Under each fork of a pallet truck, a rocker with two side plates swings on a 20 mm pin. The fork's flanges hold the pin's outer ends; this part holds it inboard of one rocker plate. From the fork's middle, that plate's inner face is at 54.5, and a pull rod 70 wide passes through the middle, close under the pin. The fork's web is 21 above the pin's axis. The worst load on this part is 19 kN, nearly level and toward the fork's heel. In one of each fork's two, a 5 mm spring pin, driven from above through a 7 mm hole in the web, over the pin's axis and 45.5 from the fork's middle, must lock the pivot pin. There are four to a truck, 4,800 a year, and floor dirt reaches them.

Between the rod's edge at 35 and the rocker at 54.5 there is 19.5. A 15 mm plate fits, with its faces at 38 and 53. On the 20 mm pin it bears 19,000 / (20 x 15) = 63 MPa, easy for S355.

The force acts 21 below the weld, so it tries to peel the lug off: 399 Nm. A tail toward the heel makes the foot 130 long, and brings the peel down to about 140 N per mm of length, much like the shear.

Round the pin the outline is a radius of 20, which leaves a wall of 10 and keeps the lug's underside high. The plate is laser-cut and welded; its bore is then reamed in line with the fork's. A 5 mm cross hole at mid thickness takes the spring pin; every lug has it, so that one part serves all four places.

The part in FreeCAD (millimetres):

```python
"""Pivot lug, drawn flat: x runs from the pin's axis toward the fork's heel, y up to the web, and z through the plate from one face."""

import FreeCAD as App
import Part
from FreeCAD import Vector

LEAD_IN = 0.5  # chamfer of reamed holes
LIFT, FORK_LOW = 120, 85
FORK_TOP = FORK_LOW + LIFT
FORK_T = 8
LUG_T = 15
LUG_R = 20
WEB_Z = FORK_TOP - FORK_T
PIN = 20
SPRING_PIN = 5
ROCKER_AT = (-1460, 176)


def pad(corners, z0, z1):
    """A plate through corners (x, y) or (x, y, radius)."""
    points = [Vector(c[0], c[1], z0) for c in corners]
    wire = Part.makePolygon(points + points[:1])
    plate = Part.Face(wire).extrude(Vector(0, 0, z1 - z0))
    for c in corners:
        if len(c) > 2:
            middle = Vector(c[0], c[1], (z0 + z1) / 2)
            edges = [e for e in plate.Edges if e.CenterOfMass.distanceToPoint(middle) < 1e-3]
            plate = plate.makeFillet(c[2], edges)
    return plate


def pin_holes(shape, d, points, t):
    """Reamed holes through a plate, with a lead-in at both faces."""
    r = d / 2 + LEAD_IN
    for x, y in points:
        shape = shape.cut(Part.makeCylinder(d / 2, t, Vector(x, y, 0)))
        for z, into in ((0, 1), (t, -1)):
            shape = shape.cut(Part.makeCone(r, r - 1, 1, Vector(x, y, z), Vector(0, 0, into)))
    return shape


ORIGIN = [(0, 0)]

top = WEB_Z - ROCKER_AT[1]
part = pad([(-LUG_R, top), (-LUG_R, -LUG_R, LUG_R), (22, -LUG_R, 30), (110, top - 8, 4), (110, top)], 0, LUG_T)
part = pin_holes(part, PIN, ORIGIN, LUG_T)
part = part.cut(Part.makeCylinder(SPRING_PIN / 2, 4 * LUG_R, Vector(0, -2 * LUG_R, LUG_T / 2), Vector(0, 1, 0)))

result = part.removeSplitter()
Part.show(result)
```
